- Carries the rear caster wheel of a robot vacuum cleaner and turns endlessly about a fixed upright stem.
- Datum: floor under the stem's axis.
- Stem: steel, 4 mm, pressed into the chassis from below. Its head is 6 mm across, with its upper face at z 8.85, and holds the swivel up.
- Chassis boss above: 9 mm across, face at z 21.05.
- Well: 50 mm across, roof at z 22.5.
- Wheel: 15 mm diameter, 25 mm wide, on a steel pin 3 × 32 mm. The pin trails the stem by 12 mm, at z 7.5.
- Load: 11 N, a third of the robot's weight.
- Must ride over door strips 8 mm high; hair and dust come from below.
- 200,000 a year.

A bare fork would catch on door strips and gather hair, so I close the swivel into a bowl, 45 mm across with 1.8 mm walls. That leaves 2.5 mm to the well. Its sole is 2.8 mm above the floor. Ahead of the wheel it rises at 21° and reaches about 13.5 mm at the rim, well over an 8 mm strip.

Acetal runs dry on the steel stem, so no bush is needed. The stem passes through 12 mm of material, which takes the 11 × 12 = 132 N mm from the trailing wheel. Its head lies in a pocket, more than 4 mm above the sole. The bore opens slightly downward for the tool, which costs about 1° of rock.

The wheel's slot is 26 mm wide with 2 mm over the wheel. Walls 1.6 mm thick beside it hold the pin in 2.96 mm holes, which two slides form.

The part in CadQuery (millimetres):

```python
"""Caster swivel."""

from math import radians, tan
import cadquery as cq

DRAFT = 0.6
CORNER, ROOT = 1.2, 0.6  # inside radii between walls, and at the roots of ribs and bosses
RAMP = 21
SWIVEL_D = 45
CASTER_D = 15
CASTER_W = 25
TRAIL = 12
STEM_D = 4
STEM_Z = 9
SWIVEL_TOP = 21
SWIVEL_SOLE = 2.8
CASTER_PIN_D = 3


def turned(points, corner, r):
    """A profile (r, z) with one rounded corner, revolved about z."""
    profile = (
        cq.Sketch()
        .polygon([*points, points[0]])
        .vertices(cq.selectors.NearestToPointSelector((*corner, 0)))
        .fillet(r)
    )
    return cq.Workplane("XZ").placeSketch(profile).revolve(360, (0, 0, 0), (0, 1, 0))


def sill_ramp(y, z, angle=RAMP):
    """What lies over a sole at the height z that rises forward from y."""
    return (
        cq.Workplane("YZ")
        .polyline([(y - 60, z), (y, z), (y + 40, z + 40 * tan(radians(angle))), (y + 40, 40), (y - 60, 40)])
        .close()
        .extrude(150, both=True)
    )


def swivel_body(t):
    """A bowl with one ramp ahead of its wheel, in which the stem's head lies sunk."""
    r, sole = SWIVEL_D / 2 - t, SWIVEL_SOLE + t
    bowl = turned(
        [(0, sole), (r - 3, sole), (r - 0.2, 9), (r, SWIVEL_TOP - 1), (0, SWIVEL_TOP - 1)],
        (r - 3, sole),
        2.6 - t,
    )
    return bowl.intersect(sill_ramp(-5.5, sole)).rotate((0, 0, 0), (0, 0, 1), 180)


def caster_keyhole(t=0):
    """The room for the stem's head and for the wheel, grown by t; both narrow toward their roofs."""
    roof = STEM_Z + t
    grown = t + roof * tan(radians(DRAFT))
    head = (
        cq.Workplane("XY")
        .center(0, 3)
        .slot2D(18 + 2 * grown, 12 + 2 * grown, 90)
        .extrude(roof, taper=DRAFT)
        .faces(">Z")
        .edges()
        .fillet(ROOT + t / 2)
    )

    roof = 17 + t
    grown = t + roof * tan(radians(DRAFT))
    front = TRAIL - CASTER_D / 2 - 0.6 - grown
    plan = (
        cq.Sketch()
        .push([(0, (front + SWIVEL_D) / 2)])
        .rect(CASTER_W + 1 + 2 * grown, SWIVEL_D - front)
        .reset()
        .vertices()
        .fillet(0.8 + grown)
    )
    slot = (
        cq.Workplane("XY")
        .placeSketch(plan)
        .extrude(roof, taper=DRAFT)
        .faces(">Z")
        .edges()
        .fillet(ROOT + t / 2)
    )
    return head, slot


def caster_pin_hole():
    return (
        cq.Workplane("YZ")
        .center(TRAIL, CASTER_D / 2)
        .circle((CASTER_PIN_D - 0.04) / 2)
        .extrude(40, both=True)
    )


# The bowl, with its inner ramp rounded into the walls
swivel = swivel_body(0).cut(swivel_body(1.8))
swivel = (
    swivel.faces("%PLANE")
    .filter(lambda face: face.normalAt().y > 0.1)
    .edges("not %LINE")
    .fillet(0.9)
)

# The boss over the stem's head, with a fillet where it meets the floor and the ramp
boss, arch = (solid.intersect(swivel_body(0.9)) for solid in caster_keyhole(1.6))
swivel = swivel.union(boss)
swivel = (
    swivel.faces("%PLANE")
    .filter(lambda face: face.normalAt().z > 0.9)
    .edges(cq.selectors.BoxSelector((-9, -9, 4), (9, 15, 10), boundingbox=True))
    .fillet(0.8)
)

# The arch over the wheel, and the sleeve round the stem on a foot sunk in the boss
sleeve_z, sleeve_r = STEM_Z + 1.6, 7.6 / 2
sleeve = turned(
    [
        (0, sleeve_z - 1),
        (5.5, sleeve_z - 1),
        (5.5, sleeve_z),
        (sleeve_r, sleeve_z),
        (sleeve_r - (SWIVEL_TOP - sleeve_z) * tan(radians(DRAFT)), SWIVEL_TOP),
        (0, SWIVEL_TOP),
    ],
    (sleeve_r, sleeve_z),
    CORNER,
)
swivel = swivel.union(arch).union(sleeve)

# The room for head and wheel, the stem's bore and the pin's hole
for room in caster_keyhole():
    swivel = swivel.cut(room)
stem_r = (STEM_D + 0.12) / 2
stem = cq.Solid.makeCone(stem_r + SWIVEL_TOP * tan(radians(0.55)), stem_r, SWIVEL_TOP)
swivel = swivel.cut(cq.Workplane(obj=stem)).cut(caster_pin_hole())

result = swivel
```
